Our DC disconnector must open equally fast however slowly the knob is turned. A torsion spring between two coaxial discs stores the hand's work: one disc turns 40° while the other is held, then the second flies after it.

The greased contacts resist with 0.41 N m, and the spring must beat that with a clear margin even at the end of the snap. At the full 40° it may ask for at most 2 N m from the hand.

Space, in mm from the common axis: a 12 mm arbor inside, a cup of radius 10 outside, and 10.7 between the discs' faces. Each disc offers two edges at x ±9.6 for the legs to push outward on. One disc's edges lie 2.8 to 7.5 below the axis, the other's 9.1 to 11.3 below it.

It works inside a closed housing at −20 to 50 °C. We build 30,000 switches a year, with one spring in each.

Two torques fix this spring: well over 0.41 N m at rest, and under 2 N m after 40° more.

I wind 3.5 turns of 2.2 mm spring steel on a mean diameter of 17. The rate is 206,000 × 2.2⁴/(64 × 17 × 3.5) = 1270 N mm per radian, or 22 per degree. The legs are formed 28° open and forced parallel on fitting, which gives 0.62 N m at rest and 22 × 68 = 1500 N mm at release. With 2 mm wire the rest torque would be 0.42 N m, which leaves no margin.

Bending stress at release is 32 × 1500/(π × 2.2³) = 1430 MPa, and the coil's curvature raises it by 1.11 on the inside of the turns, to 1590 MPa. That is about 80% of the 1950 MPa or so that the hardest patented spring wire has at this size, and there a spring begins to take a set. So it must be of that wire, and be wound once past its 68° before fitting, with the legs first formed wide enough that 28° remain.

Both legs are 14 long and reach past the edges of both discs. Winding tightens the coil to about 14.3 inside, still clear of the arbor. A pitch of 2.3 leaves 0.1 between turns, and the coil is 10.3 long in its 10.7 space. Phosphate and oil hold off rust.

The model, in CadQuery:

```python
"""Snap spring. The coil's middle is the origin, and both legs point to -y"""

import cadquery as cq

SNAP_WIRE = 2.2
SNAP_COIL_R = 8.5
SNAP_TURNS = 3.5
SNAP_PITCH = 2.3
SNAP_LEG = 14

height = SNAP_TURNS * SNAP_PITCH
coil = cq.Wire.makeHelix(
    SNAP_PITCH, height, SNAP_COIL_R, center=cq.Vector(0, 0, -height / 2)
)
spring = (
    cq.Workplane("XZ", origin=(SNAP_COIL_R, 0, -height / 2))
    .circle(SNAP_WIRE / 2)
    .sweep(cq.Workplane(obj=coil), isFrenet=True)
)

result = spring
for end in spring.faces("%PLANE").vals():
    leg = cq.Solid.extrudeLinear(end, cq.Vector(0, -SNAP_LEG, 0))
    result = result.union(cq.Workplane(obj=leg))
```
